A plunger switch on a fixed post tells a gear shaper's control when the swinging arm is at its home position. A small trip dog on the arm presses the plunger. This part holds the dog, and lets a setter move it.

- Datum: a point on the arm's flat side, 864 mm from the pivot. Positions run along the tangent, up positive.
- The dog must be settable from -30 to +80.
- The arm's side is flat from -39 upward; below that is free air.
- Dog: 40 long, 10 wide, 8 high above its seat, with a tongue 5.8 wide and 2.5 deep. Its M3 screw reaches 6 mm below its seat into a nut 10.5 wide, 16 long and 3 thick.
- Plunger: 10 across, its free tip 20.5 from the arm's side, travel 5, force below 30 N. It must miss everything but the dog.
- The next switch track is 32 mm nearer the pivot.
- Oil mist; 20 a year.

The dog has to slide and clamp anywhere over 110 mm, which suits a T-slot. The load is only the plunger's spring, so 6061-T6 aluminium is strong enough, and it mills quickly.

The bar is 14 wide and 16 high. Its face stays 4.5 mm short of the free plunger, and the 8 mm dog presses the plunger in by 3.5 of its 5 mm. The slot's mouth is 6 wide between lips 3 thick, a close guide for the 5.8 tongue. Below it the slot is 11 wide and 4 deep for the nut, and its floor clears the screw's end by 1 mm.

Two M4 screws, at +40 and +86, hold the rail where the arm is flat. Their heads are sunk below the slot's floor, so the nut slides over them.

The rail is straight although the plunger follows an arc. At +80 the plunger runs 80²/(2 x 864) = 3.7 mm off centre, still on the 10 mm dog. The bar runs from -128 to +106.

The part in CadQuery (millimetres):

```python
"""Long cam rail."""

import cadquery as cq

CAM_RAIL, RAIL_TRACK = (14, 16), (6, 3)  # width, height
RAIL_SLOT = (11, 4)
RAIL_SEAT_H = 4.5
span, screws = (-128, 106), (86, 40)  # span and screws along y, from the datum
CLEAR, SINK = 4.5, 8  # M4

(width, height), (track, lips), (slot, depth) = CAM_RAIL, RAIL_TRACK, RAIL_SLOT
length = span[1] - span[0]
along_y = (True, False, False)

rail = (
    cq.Workplane("XY", origin=(0, span[0], 0))
    .box(width, length, height, centered=along_y)
    .cut(
        cq.Workplane("XY", origin=(0, span[0], height - lips))
        .box(track, length, lips, centered=along_y)
    )
    .cut(
        cq.Workplane("XY", origin=(0, span[0], height - lips - depth))
        .box(slot, length, depth, centered=along_y)
    )
)

# Clearance holes under the heads, and counterbores over them.
result = (
    rail.faces(">Z")
    .workplane(origin=(0, 0, height))
    .pushPoints([(0, along) for along in screws])
    .cboreHole(CLEAR, SINK, height - RAIL_SEAT_H)
)
```
